A keystone jack hooks over the top of a panel window, and this part holds it at the bottom edge, the sill; it also earths the jack to the panel. Take y from the jack's face and z up from the sill. The jack's gap for the panel runs from y 7.6 to 9.6. The jack's body offers a slot, 7.6 mm wide and 0.38 mm high, at z 3.15, from y 11.2 to its rear end at 17.9. Under the slot is a window 3.6 mm wide, from y 13.4 to 16.7. Below lies a channel 7.7 mm wide with its roof at z 2.1, flanked by rearward-facing shoulders at y 16.85 that reach out to x ±5.3. Ahead of y 7.2 the body's underside is at z 3.3, with a window 4.6 mm wide, from y 2.4 to 4.5, that the part's tip can sink into as far as z 4.75. The part must snap in from behind, bear 34 N of a 50 N rearward pull on the jack (the hook takes the rest), and let go under a finger behind the panel with 25 N at most. Other parts begin at y 19.9, or 18.2 below z -0.3. Yearly need: 500,000, indoors.

A part that snaps, presses and releases within 20 mm of length calls for spring strip: 301 stainless, 0.35 mm thick and 7.2 mm wide, from a progressive die.

The foot lies in the slot, and a lanced tab drops into the window to lock it. The strip then turns back under the floor in a bow of 1.4 mm inside radius, four times its thickness, which adds spring length.

Free, the flat part hangs 0.6 mm below the sill's level, so it stays pressed on the panel for earthing. A second lanced tab is the barb; it laps the panel's front by about 0.95 mm. The raised tip leads the latch in.

Wings, 10 mm across, sit 0.05 mm behind the body's shoulders and take the pull before it can curl the bow tighter.

A finger presses the hump at y 12.6. I estimate 15 N for release: 15 x 6.9 / 0.147 = 700 MPa in the bow, to be tested.

The part in OpenSCAD (millimetres):

```openscad
// Panel latch, drawn free. y runs from the jack's face; z = 0 lies 10.5 above the panel's sill.

$fn = 96;
EPS = 0.01;

BODY_L = 17.9;
PANEL_FRONT = 7.6;
FIT = 0.05;

LATCH_T = 0.35;
LATCH_W = 7.2;
LATCH_R = 1.4;
LATCH_SEAT = -7.35;
LATCH_HEEL = 11.3;

HUMP_START = 16.1;
HUMP = [12.6, -12.5];
LATCH_FLAT = [[10, -10.9], [4.75, -10.9]];
LATCH_TIP = [2.5, -8.55];

TIP_W = 3;
TIP_NECK = 0.9;
TIP_SHOULDER = 2.4;

LANCE_W = 3.2;
LANCE_GAP = 0.45;
BARB_ROOT = 6.4;
BARB_DROP = 1;
LOCK_ROOT = 13.6;
LOCK_Y = 16.6;
LOCK_DROP = 0.5;

WING_X = 5;
WING_Y = 16.9;
WING_L = 0.9;

FOOT_Z = LATCH_SEAT + LATCH_T / 2;
BOW_R = LATCH_R + LATCH_T / 2 + 0.01;
ARM_MID = FOOT_Z - 2 * BOW_R;
BOW_Y = BODY_L + BOW_R;

// Corners of the panel latch: its foot, the bow round the body's floor, the hump that a finger presses,
// the flat on the sill, the tip.
latch_line = [
    [LATCH_HEEL, FOOT_Z],
    [BOW_Y, FOOT_Z],
    [BOW_Y, ARM_MID],
    [HUMP_START, ARM_MID],
    HUMP,
    each LATCH_FLAT,
    LATCH_TIP
];

// The same for its two lanced tabs: the lock in the body's floor, and the barb that holds the panel.
flat = LATCH_FLAT[0].y;
lance_lines = [
    [[LOCK_ROOT - 0.3, FOOT_Z], [LOCK_ROOT, FOOT_Z], [LOCK_Y, FOOT_Z - LOCK_DROP]],
    [[BARB_ROOT - 0.62, flat], [BARB_ROOT, flat], [PANEL_FRONT - 0.1, flat - BARB_DROP]]
];

function normal(a, b) = [a.y - b.y, b.x - a.x] / norm(b - a);
function turned(v, a) = [v.x * cos(a) - v.y * sin(a), v.x * sin(a) + v.y * cos(a)];
function reversed(list) = [for (i = [len(list) - 1 : -1 : 0]) list[i]];

// The arc of one bend, on the line at this offset from the middle line; r is the middle line's radius.
function bend(a, corner, b, r, offset) =
    let (
        n1 = normal(a, corner),
        n2 = normal(corner, b),
        turn = atan2(cross(n1, n2), n1 * n2),
        radius = sign(turn) * r,
        centre = corner + (n1 + n2) * (radius / (1 + n1 * n2)),
        steps = ceil($fn * abs(turn) / 360)
    )
    [for (i = [0 : steps]) centre + turned(n1, turn * i / steps) * (offset - radius)];

// One face of the strip, from end to end.
function face_line(points, r, offset) =
    let (last = len(points) - 1)
    [
        points[0] + normal(points[0], points[1]) * offset,
        for (i = [1 : last - 1]) each bend(points[i - 1], points[i], points[i + 1], r, offset),
        points[last] + normal(points[last - 1], points[last]) * offset
    ];

// A bent strip, from its middle line and inside radius.
module strip(corners, radius, thickness, width) {
    half = thickness / 2;
    rotate([90, 0, 90])
        linear_extrude(height = width, center = true)
            polygon(concat(
                face_line(corners, radius + half, half),
                reversed(face_line(corners, radius + half, -half))
            ));
}

// the tip tapers
module taper() {
    slope = LATCH_FLAT[1] - LATCH_TIP;
    translate([0, LATCH_TIP.x, LATCH_TIP.y])
        rotate([atan2(slope.y, slope.x), 0, 0])
            linear_extrude(height = 2 * LATCH_T, center = true)
                polygon([
                    [TIP_W / 2, -FIT],
                    [TIP_W / 2, TIP_NECK],
                    [LATCH_W / 2, TIP_SHOULDER],
                    [LATCH_W / 2 + EPS, TIP_SHOULDER],
                    [LATCH_W / 2 + EPS, -FIT]
                ]);
}

// wings hand a pull on the barb to the body, before it can curl the bow
module wings() {
    translate([0, WING_Y + WING_L / 2, ARM_MID])
        cube([2 * WING_X, WING_L, LATCH_T], center = true);
}

// the opening that a lanced tab leaves in the strip
module window(line) {
    root = line[1];
    y0 = line[0].x + 0.005;
    y1 = root.x + norm(line[2] - root) + LANCE_GAP;
    translate([0, (y0 + y1) / 2, root.y])
        cube([LANCE_W + 2 * LANCE_GAP, y1 - y0, 2 * LATCH_T], center = true);
}

module latch() {
    difference() {
        union() {
            strip(latch_line, LATCH_R, LATCH_T, LATCH_W);
            wings();
        }
        taper();
        mirror([1, 0, 0]) taper();
        for (line = lance_lines) window(line);
    }
    for (line = lance_lines) strip(line, LATCH_R, LATCH_T, LANCE_W);
}

latch();
```
